An autosampler's two needles and stirring rod pass down through this piece. It washes them and holds back a vial that clings.

- Datum: bottom centre of the head's vertical mounting face. Distances: x to the right as seen from the front, y forward, z up.
- Mounting: face 45 mm wide; two 3 mm dowels stand out 4 mm at x ±6, z 5; M3 threads at x ±14.5, z 29 and 43.
- Tools, all at y 14: 1.59 mm needles at x -18.8 and 15; a 6 mm rod at x -13.4, whose lowest 26 mm is a blade 6 mm wide and 1.6 mm thick.
- A guide sits on top at z 15, with two round pilots, 12.94 mm across and 1.4 mm deep, at x ±15, y 14. Its M3 screws are at x -1 and 9, y 26.
- A 13 mm wide arm comes down on the centre line to z 24. A block 62 mm wide comes down to z 28, between y 6 and 22.
- A lid passes 2 mm below z 0.
- Wash water 25 ml/min, suction 250 ml/min, through 2 mm nipples from above.
- Acidified water. 250 a year.

Acidified water runs through this piece all day, so it is PVC. The crossing channels suit milling and drilling at this volume.

The body is 15 mm high and flat underneath, because the lid passes close below. Two lugs rise to the upper screws. They are 5 mm thick, which leaves 1 mm to the descending block, and stand 16 mm apart, which leaves the arm 1.5 mm a side.

Each tool group has a wash collar whose floor is at z 4.5. Below it the holes are close: 2 mm for a needle and 6.5 mm for the rod, or about 0.2 and 0.25 mm a side. Suction is ten times the feed, so air enters through these gaps and keeps the water in. That holds for the needles and the round rod, but not for the blade. Its flats leave 2.45 mm a side, or 24 mm² in all, where 225 ml/min of air moves at 0.16 m/s at most and water runs out past it. So unless the round rod fills the hole, water may be fed only with the foot over the sampler's rinse bottles, which catch it.

Two 2.5 mm galleries cross the body. The lower one drains both collars at their floors and the upper one feeds them at z 10. Their open ends are threaded for plugs.

Recesses of 13 mm at the top take the guide's pilots, which close the collars.

The part in build123d (millimetres):

```python
"""Head foot. Strips a vial that clings to the needles, and washes both needles and the stirrer as they pass through its two collars.

The origin lies 22 behind the bottom centre of the mounting face, and y points backward: the brief's y is -22 minus the y used here.
"""

from build123d import *

X, Y, Z = Vector(1, 0, 0), Vector(0, 1, 0), Vector(0, 0, 1)


def grid(xs, ys, zs):
    return [(x, y, z) for x in xs for y in ys for z in zs]


def both(half, middle=0):
    return (middle - half, middle + half)


CLEAR = {3: 3.4, 4: 4.5, 5: 5.5, 6: 6.6}
PRESS = 0.02
NEEDLE_X = 15
TUBE_W = 45
SIDE = TUBE_W / 2
PAD_Y = -22
FOOT_DOWELS, DOWEL_DEPTH = (both(6), [5]), (6, 4.5)  # two dowels locate the foot on the head; their holes' depths in head and foot
ARM_HALF = 6.5
FOOT_SCREWS = (both(14.5), (29, 43))
NEEDLE_Y = -36
SAMPLE_X, STIR_X = -NEEDLE_X - 3.8, -NEEDLE_X + 1.6  # sampling needle and stirrer share a vial, and stay within 5.1 of its axis on every ring; the cap's opening is 12
STIR_D = 6
TOOLS = [(SAMPLE_X, 2), (STIR_X, STIR_D + 0.5), (NEEDLE_X, 2)]
TOOL_LEAD = 0.7
FOOT_H = 15
FOOT_FRONT = -54
FOOT_PORTS = grid((-18, -12), [-48], [15])
GUIDE_SCREWS = grid((-1, 9), [-48], [18])
LUG_T, LUG_BORE, PILOT, NIPPLE = 5, (6.2, 1.8), (13, 1.5), (2, 12, 7)  # a nipple's diameter, length, and how far it stands out
WASH_D, STIR_WASH_D, WASH_FLOOR, WASH_Z = 5, STIR_D + 2, 4.5, (4.5, 10)  # both wash collars are drained below their floors and fed higher up
WAY_D, WAY_END, GALLERY_Y, WAY_THREAD = 2.5, NEEDLE_Y - 1.9, -43.7, 3.3
WASH_WAYS = [(x, FOOT_FRONT, z) for port, z in zip(FOOT_PORTS, WASH_Z) for x in (port[0], NEEDLE_X)]
CUT = Mode.SUBTRACT


def block(xs, ys, zs, mode=Mode.ADD, r=0, axis=Axis.Z):
    """A box between three pairs of limits; r rounds its edges along the axis."""
    box = Solid.make_box(*[abs(v[1] - v[0]) for v in (xs, ys, zs)], Plane([min(v) for v in (xs, ys, zs)]))
    add(box.fillet(r, box.edges().filter_by(axis)) if r else box, mode=mode)


def bosses(points, way, d, length, mode=Mode.ADD):
    add([Solid.make_cylinder(d / 2, length, Plane(origin=p, z_dir=way)) for p in points], mode=mode)


def holes(points, way, d, depth, sink=0, bore=None):
    """Holes that start at the points and run that way. sink: a countersink's diameter; bore: a counterbore's diameter and depth."""
    bosses(points, way, d, depth, CUT)
    if sink:
        add([Solid.make_cone(sink / 2 + 0.5, d / 2, (sink - d) / 2 + 0.5, Plane(origin=Vector(p) - way * 0.5, z_dir=way)) for p in points], mode=CUT)
    if bore:
        bosses(points, way, *bore, CUT)


def reamed(points, way, d, depth):
    """Blind dowel holes, with the drilled hole running on under the reamer."""
    holes(points, way, round(d - 0.2, 1), depth + 0.6)
    holes(points, way, d, depth)


def slots(points, plane, length, width, depth, angle=0):
    with BuildSketch(plane) as sketch:
        with Locations(*points):
            SlotOverall(length, width, rotation=angle)
    extrude(sketch.sketch, depth, mode=CUT)


with BuildPart() as part:
    block(both(SIDE), (FOOT_FRONT, PAD_Y), (0, FOOT_H))
    for side in (-1, 1):
        block((side * (ARM_HALF + 1.5), side * SIDE), (PAD_Y - LUG_T, PAD_Y), (FOOT_H, FOOT_SCREWS[1][1] + 5))
    holes(grid(FOOT_SCREWS[0], [PAD_Y - LUG_T], FOOT_SCREWS[1]), Y, CLEAR[3], LUG_T, bore=LUG_BORE)
    reamed(grid(FOOT_DOWELS[0], [PAD_Y], FOOT_DOWELS[1]), -Y, 3 + PRESS, DOWEL_DEPTH[1])
    holes([(x, y, 0) for x, y, _ in GUIDE_SCREWS], Z, 3, FOOT_H)
    # The collars, under the guide's pilots; the tools leave their floors through close holes
    holes(grid(both(NEEDLE_X), [NEEDLE_Y], [FOOT_H]), -Z, *PILOT)
    holes([(NEEDLE_X, NEEDLE_Y, WASH_FLOOR)], Z, WASH_D, FOOT_H)
    slots([((SAMPLE_X + STIR_X) / 2, NEEDLE_Y)], Plane.XY.offset(WASH_FLOOR), STIR_X - SAMPLE_X + WASH_D, WASH_D, FOOT_H)
    holes([(STIR_X, NEEDLE_Y, WASH_FLOOR)], Z, STIR_WASH_D, FOOT_H)
    for x, d in TOOLS:
        holes([(x, NEEDLE_Y, WASH_FLOOR)], -Z, d, WASH_FLOOR, (d + TOOL_LEAD) * (x != STIR_X))
    # Drain and feed: a nipple, a gallery across, and a way into each collar
    for port, z in zip(FOOT_PORTS, WASH_Z):
        holes([port], -Z, NIPPLE[0] + 0.05, FOOT_H - z)
    for side in (-1, 1):
        holes(grid([side * SIDE], [GALLERY_Y], WASH_Z), X * -side, WAY_D, SIDE, bore=(3, WAY_THREAD))
    holes(WASH_WAYS, Y, WAY_D, WAY_END - FOOT_FRONT, bore=(3, WAY_THREAD))

result = part.part
```
